We need the magnetic core for a 1600/5 A measuring transformer, class 0.5. It surrounds the busbar and carries a 320-turn winding that has to deliver 4.5 V at 50 Hz; keep the flux density under 0.6 T so the magnetising current stays small.

Insulation and copper add 3.6 mm on every surface. With those on, it has to pass over a tunnel whose corners reach 55.2 mm from the axis, and sit in a case 135.9 mm wide inside and 41 mm deep, with at least 1.5 mm left at each face for padding. The wires are 0.85 mm, pulled tight over 0.4 mm of tape, so mind the edges. Quantity is 20,000 a year.

A joint in the magnetic path would cost accuracy: 0.05 mm of air at 0.56 T takes 16 of the 1600 ampere-turns. So the core is one strip of grain-oriented electrical steel wound into a ring, with the grain along the flux and almost no scrap. The tail is spot-welded.

The bore is 119 mm, which leaves 111.8 after the 3.6 mm build and clears the tunnel's 110.4. The outside is 127, or 134.2 when wound, inside the 135.9 available. That leaves 4 mm of radial build, so the area comes from the width: 30 mm. With about 113 mm² of actual steel, the flux density is 4.5 / (4.44 x 50 x 320 x 113e-6) = 0.56 T.

The edges are rounded to 1 mm so that they don't cut the tape under a tight wire. Annealing follows the grinding, because worked steel magnetises less easily, and varnish finishes it.

The part in OpenSCAD (millimetres):

```openscad
// Core.

$fn = 256;

// edges rounded for the wire
core_id = 119;
core_od = 127;
core_w = 30;
core_r = 1;

module core() {
    rotate_extrude()
        translate([core_id / 2, -core_w / 2])
            offset(r = core_r, $fn = 96)
                offset(delta = -core_r)
                    square([(core_od - core_id) / 2, core_w]);
}

core();
```
